A serving robot needs 12,000 identical supports a year, each holding one lift-off tray with 10 kg of food between two leaning uprights. From the middle of the tray's underside, with y forward, the uprights offer M5 standoffs whose faces lie at x = ±214, in pairs 40 mm apart that lean 10 degrees, the front one higher, and centre 12 mm up; depending on the level, the pair's centre is at y = 99, 64.5, 47, 30 or -4.6. The tray is 515 mm long and 402 wide at the bottom, flares to 426 at 29 mm up, has end lips only 11 mm high, to which its sides fall from y = 165 to 222 in front and from -195 to -240 behind, has front corners rounded to 54 mm at the bottom, and has 10 mm deep cross ribs, 366 long, at y = ±52, ±105, ±160, -215 and 200; hands reach under its rim to lift it.

One shape has to fit every level, so its side rails carry all five pairs of 5.4 mm holes. At 12,000 a year a compound die for blanking and piercing pays; the blank is then bent on a brake and powder-coated.

The material is 2 mm S355. Two angle rails, 476 mm long, carry the tray on 30 mm ledges, and a 100 mm crossbeam with turned-down lips joins them into an H. The crossbeam fits between the ribs at y = ±52 and the ledges clear the ribs' ends, so the tray is located without fasteners.

Across the bare rails it measures 427.4 ± 0.3 mm, which leaves 0.3 mm a side between the standoffs. The powder coat takes some 0.08 mm of that, and two bends on a brake scatter the width by some 0.3 mm either way, so the widest come out at 427.86 mm and still go in. From a bare 427.6 mm they would come out at 428.06 mm and bind. The rounded lower bends lead it in. With the tray's 1 kg and the carrier's own 1.4 kg, the screws hold 12.4 kg, or 122 N. At the worst level the load sits 99 mm from the screws: 122 x 0.099 / 2 / 0.04 + 122 / 4 = 181 N on the rear one of each side.

The rails stay below the tray's rim, and the edges of their upright legs are broken by 0.3 mm for the hands. So are the edges of the ledges' front toes and rear ends, which fingers meet under the tray's corners and would otherwise find sharp. Only the rear ends' inner corners are still drawn square and sharp; they must be rounded by 3 mm in the blank, like the toes' tips, and their edges broken too before it is made.

The part in CadQuery (millimetres):

```python
"""Tray carrier. The edges of its rails and toes are broken, where hands lift the tray off."""

import math
import cadquery as cq

EDGE_BREAK = 0.3  # on the cut edges of steel that a hand meets
LEAN = 10
MAST_Y = 165
CORE_X = 224
CORE_HOLE_U = 20
SPACER_L = 10
TRAY_Z = 362
TRAY_PITCH = 196
TRAYS = 4
TRAY_LIP = 11
TRAY_RIM = 29
CARRIER_T, CARRIER_X, CARRIER_L, CARRIER_LEDGE, CARRIER_RAIL = 2, CORE_X - SPACER_L - 0.3, 476, 30, 23  # it takes over 100 N on a rim to tip an empty tray; the 0.3 is for powder coat and the brake's scatter
CARRIER_BEAM, CARRIER_LIP, CARRIER_SCREW_Z, CARRIER_TOE = 100, 12, 12, 32


def sin(degrees):
    return math.sin(math.radians(degrees))


def cos(degrees):
    return math.cos(math.radians(degrees))


def on_mast(u, station):
    """y and z of the point that lies u ahead of the upright's axis."""
    return MAST_Y + u * cos(LEAN) - station * sin(LEAN), u * sin(LEAN) + station * cos(LEAN)


TRAY_LEVELS = [TRAY_Z + k * TRAY_PITCH for k in range(TRAYS)]
TRAY_STATIONS = [(z + CARRIER_SCREW_Z) / cos(LEAN) for z in TRAY_LEVELS]
SPARE_STATION = sum(TRAY_STATIONS) / TRAYS  # a fifth level, for the middle tray where a robot carries only three
CORE_COLUMNS = (-CORE_HOLE_U, CORE_HOLE_U)
CARRIER_HOLES = [(u, s) for s in (*TRAY_STATIONS, SPARE_STATION) for u in CORE_COLUMNS]


def folded(width, length, height, t):
    """A channel of sheet t thick, open upwards and running along y, bent at an inner radius of t."""
    inside = (
        cq.Workplane("XY", origin=(0, 0, t))
        .box(width - 2 * t, length, height, centered=(True, True, False))
        .edges("|Y and <Z")
        .fillet(t)
    )
    return (
        cq.Workplane("XY")
        .box(width, length, height, centered=(True, True, False))
        .edges("|Y and <Z")
        .fillet(2 * t)
        .cut(inside)
    )


def rail_side():
    """The rails stay under the tray's rim."""
    y, heel = CARRIER_L / 2, CARRIER_L / 2 - CARRIER_TOE
    return (
        cq.Workplane("YZ", origin=(-CORE_X, 0, 0))
        .polyline([(-y, -5), (heel, -5), (heel, TRAY_LIP + 2), (heel - 36, CARRIER_RAIL), (44 - y, CARRIER_RAIL), (-y, TRAY_LIP)])
        .close()
        .extrude(2 * CORE_X)
        .edges("|X")
        .edges(">>Z[1] or >>Z[2]")
        .fillet(6)
        .edges("|X and >Z")
        .fillet(30)
    )


def ledge_toes():
    """The ledges run on under the tray's round front corners. The toes' edges are broken, and their roots lie inside the ledges."""
    x, y, heel = CARRIER_X - CARRIER_LEDGE, CARRIER_L / 2, CARRIER_L / 2 - CARRIER_TOE
    return (
        cq.Workplane("XY")
        .polyline([(x, heel - 3.2), (x + 23.5, heel - 3.2), (x + 7, y), (x, y)])
        .close()
        .extrude(-CARRIER_T)
        .edges("|Z and >Y")
        .fillet(3)
        .faces("|Z")
        .edges()
        .chamfer(EDGE_BREAK)
        .mirror("YZ", union=True)
    )


def carrier_pressing():
    """An H: two angle rails, and a crossbeam with turned-down lips. The rails' bends lead it down between the spacers; each level uses its own pair of holes."""
    x = CARRIER_X - CARRIER_LEDGE
    rails = (
        folded(2 * CARRIER_X, CARRIER_L, TRAY_RIM + CARRIER_T, CARRIER_T)
        .translate((0, 0, -CARRIER_T))
        .intersect(rail_side())
        .edges("|X")
        .edges(cq.selectors.LengthNthSelector(-1))
        .chamfer(EDGE_BREAK)  # it runs on round the bends and along the legs, inside and out
    )
    openings = (
        cq.Workplane("XY")
        .rarray(1, CARRIER_L + CARRIER_BEAM - 12, 1, 2)
        .rect(2 * x, CARRIER_L)
        .extrude(-CARRIER_T)
        .edges("|Z")
        .fillet(6)
    )
    beam = (
        folded(CARRIER_BEAM, 2 * (x - 8), CARRIER_LIP, CARRIER_T)
        .rotate((0, 0, 0), (0, 1, 0), 180)
        .rotate((0, 0, 0), (0, 0, 1), 90)
    )
    screws = (
        cq.Workplane("YZ")
        .pushPoints([(on_mast(u, s)[0], CARRIER_SCREW_Z + u * sin(LEAN)) for u, s in CARRIER_HOLES])
        .circle(5.4 / 2)
        .extrude(CORE_X, both=True)
    )
    return rails.cut(openings).union(ledge_toes()).union(beam).cut(screws)


result = carrier_pressing()
```
